- Fixes one sheet-metal pump impeller to a plain 32 mm shaft, at any height, without a key.
- Datum: underside of the impeller's back shroud, 1.5 mm sheet with a 49.1 mm hole, which is welded to the hub.
- A split cone grips the shaft: taper 1:5 on diameter, 41.2 mm across at its wide upper end at +23 mm, 26 mm long.
- A nut M48 × 1.5 draws hub and cone together. Its thread runs from +10 to +20 mm, and its inner lip bears on the cone's wide end.
- Load: 40 N m and 2 kN downward, at 2975 rpm.
- Water flows up past the hub from below and turns outward under the shroud.
- Chlorinated water to 80 °C. 9,000 a year.

Taper, thread and shroud seat must run true to one another at 2975 rpm, so I turn them in one chucking from 316 hollow bar. 316 also welds to the shroud.

The bore follows the cone's 1:5 taper. The hub's top ends at +21 mm, 2 mm short of the cone's wide end, so the nut's lip pushes the cone and never bottoms on the hub. The taper's half angle is 5.7°; with friction of 0.12 the cone stays stuck once driven in.

The M48 × 1.5 thread engages over the nut's full 10 mm. At its top the wall between thread root and taper is still about 2.7 mm. A relief 3 mm wide parts the thread from the shroud's seat.

The shroud centres on a 49 mm seat and rests on a shoulder 54 mm across. Below this the hub narrows to a 37 mm nose, which leads the water outward.

CAD program (CadQuery, mm):

```python
"""Impeller hub. z = 0 is the lower end of its nose, 12 mm below the underside of the shroud."""

import cadquery as cq

PRESS = 0.02
HUB_Z, HUB_H, HUB_R, HUB_NOSE_R, HUB_SEAT_R, HUB_THREAD, HUB_RELIEF = 51, 33, 27, 18.5, 24.5, 48, (18, 21)
BACK_Z = 63
CONE_R = 20.6
CONE_TAPER = 1 / 5
CONE_PROUD = 2

seat, thread, mouth = BACK_Z - HUB_Z, HUB_THREAD / 2, CONE_R - CONE_PROUD * CONE_TAPER / 2 - PRESS
low, high = HUB_RELIEF
floor = thread - 1.2

hub = (
    cq.Workplane("XZ")
    .polyline([
        (mouth - HUB_H * CONE_TAPER / 2, 0),
        (HUB_NOSE_R, 0),
        (HUB_R, seat - 1.5),
        (HUB_R, seat),
        (HUB_SEAT_R, seat),
        (HUB_SEAT_R, low),
        (floor, low),
        (floor, high),
        (thread, high),
        (thread, HUB_H - 1),
        (thread - 1, HUB_H),
        (mouth, HUB_H),
    ])
    .close()
    .revolve(360, (0, 0), (0, 1))
)

result = hub
```
